A flat satellite terminal of 5.9 kg lies on a boat's gantry, tipped forward by 10 degrees. It rests on two identical supports, one toward each side; design that support.

Datum: the support's middle on the gantry's flat top, y pointing to the bow. The top is 3 mm sheet with 5.5 mm holes at y = ±80. M5 screws come up through them from inside the beam, where a hand reaches; there is no access from above once the terminal is on.

The terminal's back is a plane that passes 47 mm above the datum and rises toward the stern. It has M5 threads, 12 mm deep, 132 mm each way from the middle along the slope. Their screws enter from below and need room for a key. The terminal's own middle lies 25 mm further toward the bow, along the slope.

Slams of 5 g put about 145 N on each support. It stands in salt spray and sun. 40 a year.

A saddle bent from one strip reaches both planes: a flat base on the beam, two upright ends, and two tabs that lean at 10 degrees to match the terminal's back. The ends stand 220 mm apart. The tabs point outward, so their screws lie outside the saddle, where a key can reach them from below.

The strip is 3 mm aluminium 5052-H32, 50 mm wide. The terminal's middle lies 25 mm ahead of the saddle's, so the bow tab carries more than half of the 145 N: 157/264 of it, or 86 N, 22 mm from its upright. That is 1.9 N m, or about 25 MPa in the strip. The taller aft end widens to 120 mm.

Since nobody can reach the base from above later, it carries two M5 clinch nuts in 6.4 mm holes at y = ±80. The tabs have 5.5 mm holes.

At forty a year, laser cutting and four bends with a 3 mm inside radius beat any tool. The foot is powder coated, with the clinch holes masked.

The model, in CadQuery:

```python
"""Panel foot. A saddle along y whose ends rise to the satellite panel's tilted back."""

import math
import cadquery as cq


def cos(angle):
    return math.cos(math.radians(angle))


def sin(angle):
    return math.sin(math.radians(angle))


def tan(angle):
    return math.tan(math.radians(angle))


SHEET, BEND_R = 3, 3  # the inside radius of a bend
SAT_TILT = 10
SAT_RISE = 47
SAT_FOOT_L = 220
SAT_FOOT_W = (50, 120)
SAT_TAB = 34
CLINCH_HOLE = {4: 5.4, 5: 6.4}


def top(y, depth=0):
    """A point (y, z) on the tilted plane that lies depth below the panel's back."""
    return (y, SAT_RISE - y * tan(SAT_TILT) - depth / cos(SAT_TILT))


def tab_end(y):
    """The upper and lower corners of a tab's square-cut end."""
    v, w = top(y, m)
    dv, dw = m * sin(SAT_TILT), m * cos(SAT_TILT)
    return (v + dv, w + dw), (v - dv, w - dw)


(narrow, wide), end, m = SAT_FOOT_W, SAT_FOOT_L / 2, SHEET / 2
inner, outer = end - m, end + m  # the two faces of the upright webs

aft_upper, aft_lower = tab_end(-end - SAT_TAB)
fore_upper, fore_lower = tab_end(end + SAT_TAB)
upper_bends = [top(-inner), (-inner, SHEET), (inner, SHEET), top(inner)]
lower_bends = [top(outer, SHEET), (outer, 0), (-outer, 0), top(-outer, SHEET)]

# The bent sheet
foot = (
    cq.Workplane("YZ")
    .polyline([aft_upper, *upper_bends, fore_upper, fore_lower, *lower_bends, aft_lower])
    .close()
    .extrude(wide / 2, both=True)
)
upper_radii = [BEND_R + SHEET, BEND_R, BEND_R, BEND_R + SHEET]
lower_radii = [BEND_R, BEND_R + SHEET, BEND_R + SHEET, BEND_R]
for (y, z), r in zip(upper_bends + lower_bends, upper_radii + lower_radii):
    foot = foot.edges(cq.selectors.NearestToPointSelector((0, y, z))).fillet(r)

# only the taller, aft end widens
flare = (
    cq.Workplane("XZ")
    .polyline([
        (narrow / 2, 9), (wide / 2, 54), (wide / 2, 120),
        (-wide / 2, 120), (-wide / 2, 54), (-narrow / 2, 9),
    ])
    .close()
    .extrude(200)
    .union(cq.Workplane("XY").box(narrow, 400, 240))
)
foot = foot.intersect(flare)

clinch_holes = (
    cq.Workplane("XY")
    .pushPoints([(0, -80), (0, 80)])
    .circle(CLINCH_HOLE[5] / 2)
    .extrude(5, both=True)
)

# Where the panel's screws pass the top of a foot's tabs
panel_back = cq.Plane(
    origin=(0, 0, SAT_RISE), xDir=(1, 0, 0), normal=(0, sin(SAT_TILT), cos(SAT_TILT))
)
tab_holes = (
    cq.Workplane(panel_back)
    .pushPoints([(0, s * (SAT_FOOT_L / 2 + 22)) for s in (-1, 1)])
    .circle(5.5 / 2)
    .extrude(5, both=True)
)

result = foot.cut(clinch_holes).cut(tab_holes)
```
